An alternator and its engine, bolted together, weigh about 655 kg and are lowered into a skid by crane. The engine has its own eye at the far end. Design the lug for the alternator's end.

It is welded on the crown of the alternator's frame, a steel tube 406.4 outside. Along the tube, 119 is free between the terminal box and a flange ring. The lug's share is about 470 kg; double it for jerks, so 9.2 kN. The sling leans along the shaft, toward the engine. The shackle has a 22 mm pin, and its eyes are 46 across and must clear the tube.

Painted with the frame, 400 a year.

The sling leans along the shaft, so the plate stands lengthwise on the tube and is pulled in its own plane. Its straight foot also meets the tube along a straight line, with no curve to cut.

It is laser cut from S235, 7.94 thick: 80 long at the foot, 56 at the top and 62 high, with top corners of radius 22 so that they don't cut the sling. The 80 fits the free 119 with room for welding at both ends.

The hole is 28 for the 22 pin, with its centre 33 up. Under load the pin sits 36 above the tube, so the shackle's eyes clear it by 13. Beside the hole 39 x 7.94 = 311 mm² remains, and 9.2 kN gives 30 MPa. Above it 15 remains; two shear planes there see 39 MPa. Both are low for S235.

CAD program (OpenSCAD, mm):

```openscad
// Lifting lug.

$fn = 96;

THICK = 7.94;
base = 80;      // width at the bottom
top = 56;       // width at the top, before rounding
height = 62;
corner_r = 22;
hole_d = 28;
hole_y = 33;

lean = atan2((base - top) / 2, height);    // of the sides, from upright
corner_x = top / 2 - corner_r * tan((90 - lean) / 2);
steps = 24;

function arc(middle, r, from, to) =
    [for (i = [0:steps])
        let (a = from + (to - from) * i / steps)
        middle + r * [cos(a), sin(a)]];

module outline() {
    polygon(concat(
        [[-base / 2, 0], [base / 2, 0]],
        arc([corner_x, height - corner_r], corner_r, lean, 90),
        arc([-corner_x, height - corner_r], corner_r, 90, 180 - lean)
    ));
}

linear_extrude(THICK, center = true)
    difference() {
        outline();
        translate([0, hole_y]) circle(d = hole_d);
    }
```
